Each flipper on our stair-climbing robot carries its own endless track, and we need that track. It runs over two wheels 265.6 mm apart. The driving sprocket has a radius of 41 mm and eight teeth, 6 mm wide and 3.5 mm high. The tip idler has a radius of 19.8 mm and four teeth, 6 mm wide and 3 mm high. The frame and its guides are up to 26 mm wide.

The drive axis is 51 mm above the floor, and the main track beside it must stay on the ground, so nothing may stand out more than 10 mm from the sprocket's rim. The pull reaches 106 N. The track must hook on stair nosings and carry the robot when it props itself up, in mud, rain and frost. To change it, the idler is drawn back and the loop slips off sideways. 800 a year.

Both wheels ask for the same pitch if the belt's neutral line lies 1.4 mm off their rims: 2π x 42.4 / 8 = 33.3 mm, and the idler agrees. A 2.8 mm belt does that, and 22 pitches make the 733 mm loop.

Each pitch has one window, 10 mm long and 7 mm across, for a tooth, and one cleat halfway between windows. Cleats are 7 mm high, so the track stands 9.8 mm off the rim. They taper from 5.7 mm at the root to 3.4, which helps them out of the mould. The belt is 25 mm wide.

Rubber alone would stretch off pitch, so two channels, 5 x 0.6 mm, hold aramid bands on the neutral line, either side of the windows. At 106 N the bands see 106 / 6 = 18 MPa. The loop is pressed in one piece, without a joint. Ribs in the mould carry the bands and leave a narrow groove at each window.

The part in CadQuery (millimetres):

```python
"""Flipper track."""

import math
import cadquery as cq

BELT = 2.8
ROTOR_R, ROTOR_TEETH = 41, 8
CLEAT_PITCH = 2 * math.pi * (ROTOR_R + BELT / 2) / ROTOR_TEETH
FLIPPER_W = 25
FLIPPER_CLEAT_H = 7
FLIPPER_CLEATS = 22
SPROCKET_R = ROTOR_R
IDLER_R = 19.8
FLIPPER_L = 265.6
FLIPPER_WHEELS = [(0, 0, SPROCKET_R), (FLIPPER_L, 0, IDLER_R)]
FLIPPER_PHASE = 31
CORD_T = 0.6
FLIPPER_CORDS = (5, 6.6)


def wraps(wheels):
    """The angles at which a belt, running counter-clockwise, meets and leaves each wheel."""
    leaves = [math.atan2(b[1] - a[1], b[0] - a[0]) - math.acos((a[2] - b[2]) / math.dist(a[:2], b[:2])) for a, b in zip(wheels, wheels[1:] + wheels[:1])]
    return [(on, on + (off - on) % math.tau) for on, off in zip(leaves[-1:] + leaves, leaves)]


def rim_point(wheel, angle, grow):
    return cq.Vector(wheel[0] + (wheel[2] + grow) * math.cos(angle), wheel[1] + (wheel[2] + grow) * math.sin(angle), 0)


def belt_solid(wheels, grow, width):
    arcs = [[rim_point(wheel, a, grow).toTuple()[:2] for a in (on, (on + off) / 2, off)] for wheel, (on, off) in zip(wheels, wraps(wheels))]
    outline = cq.Workplane("XY", origin=(0, 0, -width / 2)).moveTo(*arcs[0][0]).threePointArc(*arcs[0][1:])
    for start, middle, end in arcs[1:]:
        outline = outline.lineTo(*start).threePointArc(middle, end)
    return outline.close().extrude(width)


def band(wheels, inner, outer, width):
    return belt_solid(wheels, outer, width).cut(belt_solid(wheels, inner, width))


def belt_places(wheels, count, first):
    """Evenly spaced places on a belt's pitch line, with x pointing outward."""
    runs, turns = [], wraps(wheels)
    for wheel, following, (on, off) in zip(wheels, wheels[1:] + wheels[:1], turns):
        span = rim_point(following, off, BELT / 2) - rim_point(wheel, off, BELT / 2)
        runs += [((wheel[2] + BELT / 2) * (off - on), wheel, on, off - on, cq.Vector(0, 0, 0)), (span.Length, wheel, off, 0, span)]
    length, places = sum(run[0] for run in runs), []
    for k in range(count):
        rest = (first + k * length / count) % length
        for size, wheel, start, turn, span in runs:
            if rest <= size:
                angle = start + turn * rest / size
                places.append(cq.Location(rim_point(wheel, angle, BELT / 2) + span * (rest / size), cq.Vector(0, 0, 1), math.degrees(angle)))
                break
            rest -= size
    return places


def placed(part, places):
    return cq.Workplane(obj=cq.Compound.makeCompound([part.val().moved(place) for place in places]))


def cleat(width, height):
    top = BELT / 2 + height
    return (
        cq.Workplane("XY", origin=(0, 0, -width / 2))
        .polyline([(0.4, -3), (top, -1.7), (top, 1.7), (0.4, 3)])
        .close()
        .extrude(width)
    )


def cord_rest(width):
    """The mould's ribs, which carry the cords, leave a groove across the belt at each opening."""
    return (
        cq.Workplane("XY")
        .box(BELT - CORD_T / 4, 1.2, width, centered=(False, True, True))
        .translate((-BELT, 0, 0))
    )


def opening(length, width):
    return cq.Workplane("YZ", origin=(-4, 0, 0)).rect(length, width).extrude(6).edges("|X").fillet(1.2)


FLIPPER_OPENINGS = belt_places(FLIPPER_WHEELS, FLIPPER_CLEATS, FLIPPER_PHASE + CLEAT_PITCH / 2)


def make_flipper_track():
    bar = cleat(FLIPPER_W - 4, FLIPPER_CLEAT_H)
    track = band(FLIPPER_WHEELS, 0, BELT, FLIPPER_W)
    track = track.union(placed(bar, belt_places(FLIPPER_WHEELS, FLIPPER_CLEATS, FLIPPER_PHASE)))
    for hole in (opening(10, 7), cord_rest(FLIPPER_W)):
        track = track.cut(placed(hole, FLIPPER_OPENINGS))
    width, lane = FLIPPER_CORDS
    cord = band(FLIPPER_WHEELS, (BELT - CORD_T) / 2, (BELT + CORD_T) / 2, width)
    for z in (-lane, lane):
        track = track.cut(cord.translate((0, 0, z)))
    return track


result = make_flipper_track()
```
